We need the bottom of the robot's chassis box, 100 a year. Datum: the robot's middle, at ground level, x lengthways.

It closes the gap between two upright side plates whose inner faces are at y ±143.96. Their lower edges run level at 66 mm above ground out to x ±303, then rise straight to 92 mm at x ±341, where upright end plates begin. Cross bulkheads stand on your part at x ±154 and ±276 and brace the wheels; all these neighbours are steel. The battery hangs on its own runners and does not rest here.

Two fans, each with a 76 mm opening, blow air in from above. It has to leave below the motors, which lie across the chassis at x ±215. No finger may get in from underneath. Indoor use, dusty floors.

The side plates give the outline, so this is one laser-cut sheet folded twice, in S235 because it is welded to steel all round. It carries no battery, only the box's stiffness, so 1.9 mm is enough.

The sheet is 287.9 mm wide and fits between the side plates. A level middle runs almost to x ±303; there each end bends up 34.4°, the slope from 66 to 92 mm over 38 mm, and meets the end plate.

The air leaves through 42 slots, 21 under each pair of motors. Each is 70 × 6 mm and lies between x 180 and 250, clear of the bulkhead welds at 154 and 276. Together they open about 17,300 mm², against 9,070 mm² for the two fans, so the floor does not throttle them. At 6 mm they are too narrow for a finger. They run lengthways at 12 mm pitch, which leaves 6 mm bars between them and 21 mm of plain sheet beside each side weld.

The model, in CadQuery:

```python
"""Chassis floor."""

from math import atan2, cos, hypot, sin, tan
import cadquery as cq

T11 = 3.04
T14 = 1.9
WHEELBASE = 430
CHASSIS_Y = 147
FLOOR_Z = 66
CHIN_Z = 92
NOSE_X = 341
RAMP_X = 303
INNER_Y = CHASSIS_Y - T11
FLOOR_TOP = FLOOR_Z + T14
VENT, VENT_YS = (70, 6), range(0, 121, 12)


def setback(t, angle):
    """From the outside corner of a bend to where its radius starts."""
    return 2 * t * tan(angle / 2)


slope = atan2(CHIN_Z - FLOOR_Z, NOSE_X - RAMP_X)
flat = RAMP_X - setback(T14, slope)
ramp = hypot(NOSE_X - RAMP_X, CHIN_Z - FLOOR_Z) - T14 * cos(slope) - setback(T14, slope)


def bend(radius, angle, run=0):
    """A point (x, z) on the bend, or a run further along the flat that follows it."""
    return (
        flat + radius * sin(angle) + run * cos(angle),
        FLOOR_Z + 2 * T14 - radius * cos(angle) + run * sin(angle),
    )


floor = (
    cq.Workplane("XZ")
    .moveTo(0, FLOOR_Z)
    .lineTo(flat, FLOOR_Z)
    .threePointArc(bend(2 * T14, slope / 2), bend(2 * T14, slope))
    .lineTo(*bend(2 * T14, slope, ramp))
    .lineTo(*bend(T14, slope, ramp))
    .lineTo(*bend(T14, slope))
    .threePointArc(bend(T14, slope / 2), (flat, FLOOR_TOP))
    .lineTo(0, FLOOR_TOP)
    .close()
    .extrude(INNER_Y, both=True)
    .mirror("YZ", union=True)
)

# the fans' air leaves past the servo drives and motors
vents = (
    cq.Workplane("XY", origin=(0, 0, FLOOR_Z))
    .rarray(WHEELBASE, VENT_YS.step, 2, 2 * len(VENT_YS) - 1)
    .slot2D(*VENT)
    .extrude(T14)
)

result = floor.cut(vents)
```
